- Keeps the aluminium head of a pneumatic piston centred and off the wall of its bore.
- Bore: Ø75, honed and anodised, greased for life.
- Piston head: Ø74.4, in one piece, so the part has to go on over its rim. Its groove is cut to suit, up to 5 mm wide and 2 mm deep.
- Side load: up to 2 kN at 10 bar.
- Motion: 23.6 mm strokes, 500,000 there and back. It doesn't seal; an O-ring beside it does.
- -20 to 80 °C.
- Fitters renew it with their fingers.
- 20,000 a year.

This is a plain bearing that must spring over a rim, so I mould it in acetal, which slides well on anodised aluminium, and split it. The outside is Ø74.8. That leaves 0.1 mm to the bore all round, while the head keeps 0.3, so the band always touches first.

A width of 4 mm gives 2,000 / (74.8 × 4) = 7 MPa on the projected area, which is light for acetal. The wall is 1.5 mm thick: it opens easily by hand and still sits 1.3 mm deep in the head.

The split is 1.5 mm wide. From 20 to 80 °C the band grows about 1.2 mm more than its groove round the circumference, so the ends don't meet and jam it in the bore.

The model, in CadQuery:

```python
"""Piston band."""

import cadquery as cq

BORE = 75
BAND_WIDTH = 4
BAND_WALL = 1.5
BAND_PLAY = 0.2


def band_seat(bore):
    return bore - BAND_PLAY - 2 * BAND_WALL


bore = BORE

band = (
    cq.Workplane("XY")
    .circle((bore - BAND_PLAY) / 2)
    .circle(band_seat(bore) / 2)
    .extrude(BAND_WIDTH / 2, both=True)
)
gap = cq.Workplane("XY").box(bore, 1.5, 2 * BAND_WIDTH, centered=(False, True, True))

result = band.cut(gap)
```
